100 a year of a bracket that links a cable chain to the sliding plate of a pipetting robot. It moves 188 mm back and forth under a clear hood, in view of the user.

Datum: the rear of two M3 threads in the plate's top edge. Seen from the front, X runs right, away from the chain, Y to the rear, Z up.

- The edge is 6 mm wide, X -3 to 3. The second thread is at Y -22.
- The chain, 18 mm wide, hangs its end bracket from the underside by two M3 screws at X -27, Y -9 and -17.
- Cables leave the chain rearward at Y -3. They must be tied there, and again at a screwed anchor, 13 x 8 mm with one M3 screw, at X -10, Y 5.
- The drive runs with 10 N in all; let the chain pull that much in any direction.
- A motor top lies at Z -8 on the side away from the chain.
- It is wiped with 70% ethanol.

Chain and plate edge meet one level plane, and the anchor can sit on top, so the bracket is mainly a flat tongue reaching sideways from the plate. Laser cut and folded steel DC01 does this cheaply. Since it is in view and gets wiped, it is powder coated white.

The sheet is 1.5 mm thick and 42 mm wide. The worst pull is 10 N straight down at the chain, 24 mm from the plate's edge: 240 / (42 x 1.5² / 6) = 15 MPa, a small part of what the steel bears.

The holes for plate and chain are 3.4 mm, which leaves the M3 screws some play to line up the chain. Two further holes, 7 mm apart, lie over the cables just behind the chain's end; a tie through them takes the pull before it reaches the wires. The anchor's hole is tapped M3 in the sheet itself, so no nut is needed underneath.

At the outer edge the sheet turns down in a lip about 19 mm high, 2 mm clear of the chain's side.

The part in build123d (millimetres):

```python
"""Chain bracket. The brief's datum lies at X -32, Y -10, Z 435 here; the axes point the same way."""

from build123d import *

WAY = {"+X": (1, 0, 0), "-X": (-1, 0, 0), "+Y": (0, 1, 0), "-Y": (0, -1, 0), "+Z": (0, 0, 1), "-Z": (0, 0, -1)}
CLEAR = {2.5: 2.9, 3: 3.4, 4: 4.5, 5: 5.5, 6: 6.6}  # ISO 273 clearance holes


def grid(firsts, seconds):
    return [(a, b) for a in firsts for b in seconds]


def about(middle, width):
    return middle - width / 2, middle + width / 2


def on(side, level, spots):
    """Places on a face that looks toward side; each spot gives the two other coordinates."""
    k = "XYZ".index(side[1])
    x, y, z = WAY[side]
    return [Plane((*s[:k], level, *s[k:]), x_dir=(abs(z) - y, x, 0), z_dir=(x, y, z)).location for s in spots]


THIN = 1.5
ARM_X = (-196, -160)
ARM_Z = (250, 370)
CHAIN_H = 14
CHAIN_HOLES = grid((6, 14), [0])
Y_CHAIN = (-183, 232, ARM_Z[1])
X_RUNS, Y_RUNS = (26, 18, 178), (144, 25, 102)  # lower run, bend radius, upper run
X_CHAIN_END, Y_CHAIN_END = [(lower - upper, 0, 2 * radius + CHAIN_H + 1) for lower, radius, upper in (X_RUNS, Y_RUNS)]
HEAD_X, HEAD_Y = -124, 203
SLIDE_X, SLIDE_Z = (-35, -29), (251, ARM_Z[1] + Y_CHAIN_END[2])
CARRIER_SCREWS = grid([sum(SLIDE_X) / 2], (-32, -10))
SLIDE_TIE = (-42, -5)
Y_BRIDGE = (Y_CHAIN[0], Y_CHAIN[1] - Y_CHAIN_END[0] + 7)


def drill(places, d, depth=None):
    with Locations(places):
        Hole(d / 2, depth)


def folded(plane, corners, t, width):
    """Sheet folded along a middle line, with an inner radius of one thickness."""
    with BuildPart() as p:
        with BuildSketch(plane):
            with BuildLine():
                FilletPolyline(*corners, radius=1.5 * t)
            trace(line_width=t)
        extrude(amount=width / 2, both=True)
    return p.part


x, z = ARM_X[0] - HEAD_X + 1, SLIDE_Z[1] + THIN / 2
with BuildPart() as p:
    add(folded(Plane.XZ.offset(19), [(x, z - 18), (x, z), (SLIDE_X[1] + 2, z)], THIN, 42))
    drill(on("+Z", z, CARRIER_SCREWS + [(Y_CHAIN[0] - HEAD_X, Y_CHAIN[1] - Y_CHAIN_END[0] - HEAD_Y - h) for h, _ in CHAIN_HOLES]), CLEAR[3])
    drill(on("+Z", z, grid(about(Y_BRIDGE[0] - HEAD_X, 7), [Y_BRIDGE[1] - HEAD_Y])), CLEAR[3])
    drill(on("+Z", z, [SLIDE_TIE]), 3)

result = p.part
```
